Users lay screen leads into a monitor arm from below, and this lid closes the opening by hand, without tools. The opening, in a 2 mm shell, runs from 43.5 to 157.5 mm ahead of the link's rear pivot and is 34.6 mm wide, with 5 mm corners; oval lead holes, 22 x 26 mm, are centred at 37.5 and 163.5 mm and cut into both its ends. The shell's outer face is lowest at 114.5 mm, 24.3 mm below the pivot line, and curves with 750 mm radius lengthwise and 29.5 mm across. Above lies a steel channel, 29.5 mm wide outside, its web's underside 13 mm below the pivot line, with a window 12.8 mm wide in each wall at 136 mm, whose lower edge is 2 mm above that line. 60,000 a year, opened now and then.

The lid continues the shell's curves in 2 mm ABS, with 0.2 mm of play round its edge. The ovals bite into its ends, so a lead can be laid in with its plug on and is then shut in.

It hinges by hand: two toes at the rear slip under the shell's edge, then the front swings up and two hooks snap into the channel's windows. Two hooks are enough, since the toes hold the other end. Their barbs overlap the steel by 0.7 mm and have a 30 degree ramp, so a firm pull opens the lid, with an estimated 30 N at its front: some 5 N bends each hook aside, and the ramp, at a friction of 0.25, multiplies that by 3.5.

The hooks are tall, from the belly up past the pivot line, and would be floppy alone. Each stands on a stem 20 mm wide, braced by ribs that also seat on the channel's web and stop the lid from being pushed in. The mould forms the barbs through two slots beside the hooks, which the stems span, so it has no slides.

The part in CadQuery (millimetres):

```python
"""Cable lid."""

import math
import cadquery as cq

WALL = 2
PLAY = 0.2
SIDES = (-1, 1)
LUG_Y = 11.75
PIN_D = 8
LINK_T = 2
LINK_WEB = 11
LINK_BUSH = (PIN_D, 10, 5.5, 15, 1)
LINK_IN = LUG_Y + LINK_BUSH[4]
LINK_OUT = LINK_IN + LINK_T
CATCH_Z = 2
BARB = 0.7
RAMP = 30
LID_HOOK = 136
LID_HOOK_W = 12
LID_STEM_W = 20
SHELL_W, SHELL_TOP, BELLY_X, BELLY_Z, BELLY_R, BELLY_SAG = 41.5, 19, 114.5, -24.3, 750, 8
CABLE_HOLES, CABLE_HOLE, LID_X, LID_W = (37.5, 163.5), (11, 13), (43.5, 157.5), 34.6


def tan(angle):
    return math.tan(math.radians(angle))


def block(x, y, z):
    return cq.Workplane("XY").box(x[1] - x[0], y[1] - y[0], z[1] - z[0], centered=False).translate((x[0], y[0], z[0]))


def post(x, y, length, width, tip, height):
    """A rib from its tip at z = tip; it grows toward its root."""
    grow = 2 * height * tan(0.6)
    return (
        cq.Workplane("XY", origin=(x, y, tip - height))
        .rect(length + grow, width + grow)
        .extrude(height, taper=0.6)
    )


def across(corners, side, reach):
    """A prism from corners (y, z) on one side of the lid, reaching both ways along x from the hooks' middle."""
    return (
        cq.Workplane("YZ", origin=(LID_HOOK, 0, 0))
        .polyline([(side * y, z) for y, z in corners])
        .close()
        .extrude(reach, both=True)
    )


def barb(wall, catch, way=1, ramp=RAMP):
    """Corners (across, along) of a barb over an edge. With a ramp it lets go under a firm pull; without, it must be prised aside."""
    return [(wall + out, catch + way * (0.02 - out * tan(ramp) + land)) for out, land in ((PLAY, 0), (-BARB, 0), (-BARB, 0.5))]


HOOK_IN = LINK_OUT + PLAY


def belly(inset):
    """The lower shell's hull: one section, swung about a far axis."""
    deep = SHELL_TOP - BELLY_Z
    half, low = SHELL_W / 2 - deep * tan(0.75), BELLY_Z
    radius = (half ** 2 + BELLY_SAG ** 2) / (2 * BELLY_SAG)

    # height above the lowest point at which the sloping sides meet the round bottom
    slope, foot = tan(0.75), half - inset
    b = radius - foot * slope
    c = foot ** 2 + radius ** 2 - (radius - inset) ** 2
    rise = (b - math.sqrt(b ** 2 - (1 + slope ** 2) * c)) / (1 + slope ** 2)

    x, y = foot + rise * slope, low + rise
    top_x, top_y = foot + 55 * slope, low + 55
    face = (
        cq.Sketch()
        .segment((x, y), (top_x, top_y))
        .segment((top_x, top_y), (-top_x, top_y))
        .segment((-top_x, top_y), (-x, y))
        .arc((-x, y), (0, low + inset), (x, y))
        .assemble()
        .vertices("<Y")
        .fillet(4.5 - inset)
    )
    axis_z = BELLY_Z + BELLY_R
    return (
        cq.Workplane("YZ", origin=(BELLY_X, 0, 0))
        .placeSketch(face)
        .revolve(28, (0, axis_z), (1, axis_z))
        .rotate((BELLY_X, 0, axis_z), (BELLY_X, 1, axis_z), -14)
    )


def lid_plan(grow):
    (rear, front), half = LID_X, LID_W / 2 + grow
    return (
        cq.Workplane("XY", origin=((rear + front) / 2, 0, -LINK_WEB))
        .rect(front - rear + 2 * grow, 2 * half)
        .extrude(-20)
        .edges("|Z")
        .fillet(5 + grow)
    )


def cable_holes():
    return (
        cq.Workplane("XY", origin=(0, 0, -LINK_WEB))
        .pushPoints([(x, 0) for x in CABLE_HOLES])
        .ellipse(*CABLE_HOLE)
        .extrude(-20)
    )


LID_BARB = barb(LINK_OUT, CATCH_Z)
WEB_Z = -LINK_WEB - LINK_T


def barb_core(corners, flank):
    """Corners (y, z) of the steel that forms a barb from below."""
    root, tip, _ = corners
    return [*flank, root, tip, (LINK_OUT - 1.8, tip[1]), (LINK_OUT - 2.8, -30)]


def lid_windows():
    """The slots through which the mould forms the lid's barbs."""
    return [across(barb_core(LID_BARB, [(HOOK_IN + 0.35, -30)]), s, LID_HOOK_W / 2 + 0.3) for s in SIDES]


end, web = CATCH_Z + 3.5, WEB_Z
back = [(LID_W / 2 - 0.8, end), (LID_W / 2 - PLAY, -30)]
hook = [(HOOK_IN, -30), *LID_BARB, (HOOK_IN + 0.3, end), *back]
stem = [(HOOK_IN - 0.15, -30), (HOOK_IN + 0.2, end), *back]

mid_wall = belly(WALL / 2)
toe_room = belly(WALL + 0.1)

lid = belly(0).cut(belly(WALL))
for s in SIDES:
    lid = lid.union(block((LID_X[0] - 1, LID_X[0] + 8), sorted((s * 12.7, s * 14.3)), (-30, web - 0.45)).intersect(mid_wall))
lid = lid.intersect(lid_plan(-PLAY))

for s in SIDES:  # hooks on stems that span their slots, ribs that brace these and stand on the link's web, and toes under the shell
    for section, width, top in ((hook, LID_HOOK_W - 0.2, end + 0.5), (stem, LID_STEM_W, -2)):
        lid = lid.union(
            across(section, s, LID_STEM_W)
            .intersect(post(LID_HOOK, 0, width, SHELL_W, top, 40))
            .intersect(mid_wall)
        )
    for x in (LID_HOOK + i * (LID_STEM_W / 2 - 1.2) for i in SIDES):
        lid = lid.union(post(x, s * 12, 1.2, 7, web, 15).intersect(mid_wall))
    lid = lid.union(post(LID_X[0] + 8, s * 10, 1.2, 3, web, 15).intersect(mid_wall))
    lid = lid.union(block((LID_X[0] - 2.5, LID_X[0] + 2), sorted((s * 12.7, s * 14.3)), (-30, web - 0.45)).intersect(toe_room))

lid = lid.cut(cable_holes())
for window in lid_windows():
    lid = lid.cut(window)

result = lid
```
